Background: the encoder at the back of a servo motor needs a splash-proof cover that also takes the encoder lead's plug. z runs rearward from the shield's face; x and y start at the shaft's axis, x to the right and y up as seen from the motor's front.

Requirements:
- Shield, 80 mm square: four M3 threads at radius 41.6, -31 degrees and every quarter turn.
- A nitrile gasket, 1.5 thick and 3.1 wide, wants a squeeze of 20 to 25%.
- Tie-screw heads, 7 mm across, stand to z 5.2 at radius 42, 31 degrees and every quarter turn. They stay outside the seal.
- Board and connector inside reach z 15.4, with wires behind them. They and their carrier lie within 27.7 of the axis, but for the carrier's two ears, 13 wide, which reach x 35.5 and -35.5. An earth lug is screwed to the shield at x 7, y -31.2; it and its screw reach y -34.2 and z 3.4.
- The plug seats on the -y side, 42.2 from the axis, at x 11, z 14. Its nose is 7.4 x 6.8 and 4.4 long, with a groove 1.4 wide and 1.3 deep along the middle of the side toward the shield, its base 20 x 16, its four M2 screws on 16 x 10. Seven 0.6 mm pins with 1 mm shanks face it. It must not go in reversed.
- About 100 C at the shield; 50,000 a year.

One moulding in glass-filled PBT closes the encoder and forms half of the connector, which saves a separate socket and its seal. Most walls are 2 mm with 1 degree of draft, and the back is at z 23, which leaves room for the wires to loop. The plug's pad is 4.2 to 4.7 thick, to hold the bushes. Between the plug's well and the back, about 5.4 of solid plastic would sink as it cools: a recess from the back, 8 wide at x 11, from y -40.2 to -37.2 and 3.4 deep, thins it to 2.

The outline draws in round the screws, so the tie-screw heads stay outside the gasket. One head, at (21.6, -36), lies under the plug's pad, and a pocket there, walled off from the encoder's room, clears it by about 0.4 mm. Feet under the four M3 screws stand on the shield and hold the rim 1.15 off it. The gasket is squeezed by 23%, as long as the screws are driven to no more than 0.5 N m. That is about 830 N, or 33 MPa on each foot's 25 mm2; the 1.2 N m that a steel M3 screw bears would give 80 MPa, too much for the plastic at 100 C.

A side slide forms the plug's well. It is 4.6 deep and 0.15 larger all round than the nose, with a chamfered mouth. A rib on one wall stops a reversed plug. The pins press into 1 mm holes, and 3 mm holes take threaded brass bushes for the plug's screws.

CAD program (CadQuery, mm):

```python
"""Encoder cover.

Here z runs forward from the motor's mounting face, so the shield's face lies at -92, and the brief's z is -92 less this one.
"""

from math import atan2, cos, degrees, hypot, radians, sin, tan
import cadquery as cq

FRAME = 80
HALF = FRAME / 2
COVER_Z = -92
END_Z = -115
NOTCH_WALL = 26
NOTCH_ROOT = 27.2
NOTCH_LIP = 25.5
DRAFT = 1
CORE_DRAFT = 3
SEAT_DRAFT = 0.5
LEAD_IN = 0.4
COVER_EAR_T, COVER_FLAT, COVER_BAY, COVER_BAY_SIDE = 3.2, 16, 31.4, 17.5
COVER_WALL = 2
COVER_SCREW_R, COVER_SCREW_ANGLE = 41.6, -31
COVER_GAP = 1.15
COVER_RIM_Z = COVER_Z - COVER_GAP
PAD_Y, PAD_X = -42.2, (-1, 25)
BUSH_HOLE = 3.5
HEAD_POCKET_DEPTH = 4.7
HEAD_POCKET = [(17.6, -40, 1), (27, -40, 0), (27, -31.5, 0), (17.6, -31.5, 3)]
PAD_POCKET = [(18.2, -37.8, 1), (23, -37.8, 1), (23, -32, 1), (18.2, -32, 1.8)]
BACK_RECESS, BACK_RECESS_Y, BACK_RECESS_DEPTH = (8, 3, 0.5), -38.7, 3.4  # leaves 2 of plastic beside the plug's well
SIGNAL_X, SIGNAL_Z = 11, -106
SIGNAL = dict(base=(20, 16), base_t=5, screws=(16, 10), dome=(11.6, 13.4), height=13.4, axis=7.4, barrel=1.5, lead=6.4,
              row=0, insert=(8, 9), nose=(7.4, 6.8), well=4.6, gasket_w=2, bore=6.8, core=0.8, gather=0.45,
              pin=0.6, reach=3.4, shank=1, tail=(1, 3), sleeve=(1.2, 7), crimp=(1, 3), recess=0.8,
              contacts=[(-2.2, -1.9), (-2.2, 1.9), (-1.1, 0), (0, -1.9), (1.1, 0), (2.2, 1.9), (2.2, -1.9)])
NOSE_R = 1.5
NOSE_PLAY = 0.15
KEY_RIB = (1.1, 1.3)
CONTACT_GRIP = 2


def polar(r, angle):
    return r * cos(radians(angle)), r * sin(radians(angle))


def around(corners, count):
    """Corners (x, y, radius) repeated evenly round the axis."""
    return [corner for k in range(count) for corner in turned(corners, k * 360 / count)]


def mirrored(corners):
    """A quarter's corners, mirrored about both axes."""
    half = corners + [(-x, y, r) for x, y, r in corners[::-1]]
    return half + [(-x, -y, r) for x, y, r in half]


def inset(corners, by):
    """The corners of an anticlockwise outline, moved inward."""
    moved = []
    for before, (x, y, r), after in zip(corners[-1:] + corners[:-1], corners, corners[1:] + corners[:1]):
        come = cq.Vector(x - before[0], y - before[1]).normalized()
        go = cq.Vector(after[0] - x, after[1] - y).normalized()
        step = cq.Vector(-come.y - go.y, come.x + go.x) * (by / (1 + come.dot(go)))
        moved.append((x + step.x, y + step.y, max(r - by, 1) if come.cross(go).z > 0 else r + by))
    return moved


def oblong(w, l, r, y=0):
    """The corners of a rounded rectangle."""
    return [(x, y + v, r) for x, v, _ in mirrored([(w / 2, l / 2, r)])]


def turned(corners, angle):
    """Corners, turned about the axis."""
    return [(*polar(hypot(x, y), degrees(atan2(y, x)) + angle), r) for x, y, r in corners]


def outline(corners, z=0):
    """A level polygon through corners (x, y, radius)."""
    face = cq.Face.makeFromWires(cq.Wire.makePolygon([cq.Vector(x, y, z) for x, y, _ in corners], close=True))
    for radius in sorted({r for _, _, r in corners if r}):
        face = face.fillet2D(radius, [v for v in face.Vertices()
                                      if any(r == radius and hypot(v.X - x, v.Y - y) < 1e-4 for x, y, r in corners)])
    return cq.Workplane("XY", origin=(0, 0, z)).newObject([face.outerWire()]).toPending()


def lean(depth, angle=CORE_DRAFT):
    """What draft adds to a diameter over that depth."""
    return 2 * depth * tan(radians(angle))


COVER = around([(COVER_FLAT, -HALF, 1.5), (COVER_BAY_SIDE, -COVER_BAY, 3), (NOTCH_WALL, -COVER_BAY, 1), (NOTCH_WALL, -NOTCH_ROOT, 3),
                (COVER_BAY, -26.5, 1), (COVER_BAY, -COVER_BAY_SIDE, 3), (HALF, -COVER_FLAT, 1.5)], 4)
COVER_RIM = around([(COVER_FLAT, -HALF, 1.5), (COVER_BAY_SIDE, -COVER_BAY, 3), (23.5, -COVER_BAY, 1),
                    (COVER_BAY, -23.5, 1), (COVER_BAY, -COVER_BAY_SIDE, 3), (HALF, -COVER_FLAT, 1.5)], 4)
COVER_SCREWS = [polar(COVER_SCREW_R, COVER_SCREW_ANGLE + 90 * k) for k in range(4)]


def outlet_screws(outlet):
    w, h = outlet["screws"]
    return [(w / 2, h / 2), (-w / 2, h / 2), (-w / 2, -h / 2), (w / 2, -h / 2)]


def cover_rooms():
    """The encoder's room, and the pocket in which the outlet's pad bridges one tie screw's head."""
    depth = END_Z + COVER_WALL - COVER_RIM_Z
    rooms = (
        outline(inset(COVER_RIM, COVER_WALL), COVER_RIM_Z).extrude(depth, taper=DRAFT)
        .edges("<Z").fillet(0.5)
        .union(outline(HEAD_POCKET, COVER_RIM_Z).extrude(-HEAD_POCKET_DEPTH, taper=DRAFT))
        .union(outline(PAD_POCKET, COVER_RIM_Z).extrude(depth, taper=DRAFT))
    )
    # Boss behind the socket's well
    (w, h), deep = SIGNAL["nose"], SIGNAL["well"] + CONTACT_GRIP + lean(SIGNAL_Z - END_Z, SEAT_DRAFT) / 2
    boss = (
        outline(oblong(w + 4, deep, 1, PAD_Y + deep / 2), END_Z)
        .extrude(SIGNAL_Z + h / 2 + 1.5 - END_Z, taper=SEAT_DRAFT)
        .translate((SIGNAL_X + 0.5, 0, 0))
    )
    return rooms.cut(boss)


def nose(outlet, play=0):
    """The outline of a plug's nose."""
    return inset(oblong(*outlet["nose"], NOSE_R, outlet["row"]), -play)


def key_rib(outlet, play=0):
    """It stands on one wall of the well, and stops a plug that is the wrong way round before it comes to a pin."""
    y = outlet["row"] + outlet["nose"][1] / 2 + NOSE_PLAY
    return (
        outline(oblong(KEY_RIB[0] + 2 * play, 2 * (KEY_RIB[1] + play), 0.3, y), -outlet["well"])
        .extrude(outlet["well"], taper=SEAT_DRAFT)
    )


def well(outlet):
    """It shrouds the pins, and its chamfered mouth leads the plug's nose to them."""
    return (
        outline(nose(outlet, NOSE_PLAY)).extrude(-outlet["well"], taper=SEAT_DRAFT)
        .cut(key_rib(outlet))
        .union(outline(nose(outlet, NOSE_PLAY + LEAD_IN)).extrude(-LEAD_IN - 0.05, taper=45))
    )


left, right = PAD_X
pad = cq.Plane(origin=(SIGNAL_X, PAD_Y, SIGNAL_Z), xDir=(1, 0, 0), normal=(0, -1, 0))
ears = around([(COVER_BAY - 1, -26.55, 0), (HALF - 0.1, -NOTCH_LIP, 0.8), (HALF - 0.1, 2 - COVER_FLAT, 0), (COVER_BAY - 1, 2 - COVER_FLAT, 0)], 4)
cover = outline(COVER, COVER_RIM_Z).extrude(END_Z - COVER_RIM_Z, taper=DRAFT).edges("<Z").fillet(0.5)
for k in range(4):
    cover = cover.union(outline(ears[4 * k:4 * k + 4], COVER_RIM_Z).extrude(COVER_GAP - COVER_EAR_T, taper=DRAFT))

# Pad for the encoder outlet
slope = lean(COVER_RIM_Z - END_Z, DRAFT) / 2
cover = cover.union(
    cq.Workplane("XZ", origin=(0, PAD_Y, 0))
    .polyline([(left, COVER_RIM_Z), (left + slope, END_Z), (right - slope, END_Z), (right, COVER_RIM_Z)]).close()
    .extrude(PAD_Y + COVER_BAY - 1.5)
)
cover = cover.cut(cover_rooms())

# Recess in the back, without which the thick plastic beside the well would sink
cover = cover.cut(
    outline(oblong(*BACK_RECESS, BACK_RECESS_Y), END_Z)
    .extrude(BACK_RECESS_DEPTH, taper=DRAFT)
    .translate((SIGNAL_X, 0, 0))
)

# Feet under the screws limit the gasket's squeeze
cover = (
    cover.copyWorkplane(cq.Workplane("XY", origin=(0, 0, COVER_Z)))
    .pushPoints(COVER_SCREWS).circle(3.3).extrude(-COVER_GAP)
    .pushPoints(COVER_SCREWS).hole(2 * 1.7, COVER_EAR_T)
)

cover = (
    cover.cut(cq.Workplane(obj=well(SIGNAL).val().moved(pad.location)))
    .copyWorkplane(cq.Workplane(pad))
    .pushPoints(SIGNAL["contacts"]).hole(SIGNAL["shank"], SIGNAL["well"] + CONTACT_GRIP + 1)
    .pushPoints(outlet_screws(SIGNAL)).hole(2 * 1.5, BUSH_HOLE)
)

result = cover
```
